- Job: let water and debris up into a pool cleaner's tray, and close the way back when the pump stops.
- Datum: centre of the inlet, at its rim. The opening is 64 mm across (x) by 18 mm (y), with a flat rim 2 mm wide.
- Two bosses, 6 mm across, stand level with the rim at x = ±22, y = 14. Each has a pilot hole for a 2.9 mm thread-forming screw.
- A filter lies 22 mm above the rim.
- Flow: 0.95 to 1.58 L/s upward, carrying leaves and sand.
- Chlorinated or salted water.
- 100,000 a year.

The part has to open in a weak stream and close by itself, so I make the sheet its own hinge. It is 1 mm EPDM, which stays flexible in pool water, cut on a steel-rule die because it is flat.

At the weakest flow, 0.95 L/s, the water passes the 64 × 18 mm opening at 0.8 m/s. Its ram pressure of about 0.34 kPa pushes with 0.4 N, 9 mm from the opening's edge where the sheet bends: 3.5 N·mm. To bend 1 mm rubber of about 4 MPa through 60° over its free length takes about 1 N·mm, so it opens.

The outline is 72 × 33 mm. It covers the opening by 4 mm at both ends and along the free edge, so it still lies on the 2 mm rim if it shifts slightly. On the fourth side it runs back over the bosses, with two 3.3 mm holes for the screws. The free part is 22 mm long. Lifted 60° it rises 19 mm and stays under the filter. The corners are rounded to 3 mm.

The part in CadQuery (millimetres):

```python
"""Flap. Lifts in the stream, and shuts the debris in when the pump stops.
The origin lies 40 mm below the centre of the inlet's rim; z points up."""

import cadquery as cq

SMALL_CLEAR_D = 3.3
INLET_X, INLET_Y, INLET_Z, FLAP_T, FLAP_SCREW = 32, 9, 40, 1, (22, 14)
FLAP_X, FLAP_Y, FLAP_R = INLET_X + 4, (-INLET_Y - 4, FLAP_SCREW[1] + 6), 3

flap = (
    cq.Workplane("XY", origin=(0, 0, INLET_Z))
    .center(0, sum(FLAP_Y) / 2)
    .rect(2 * FLAP_X, FLAP_Y[1] - FLAP_Y[0])
    .extrude(FLAP_T)
    .edges("|Z")
    .fillet(FLAP_R)
)
screw_holes = (
    cq.Workplane("XY", origin=(0, 0, INLET_Z))
    .pushPoints([(side * FLAP_SCREW[0], FLAP_SCREW[1]) for side in (-1, 1)])
    .circle(SMALL_CLEAR_D / 2)
    .extrude(FLAP_T)
)

result = flap.cut(screw_holes)
```
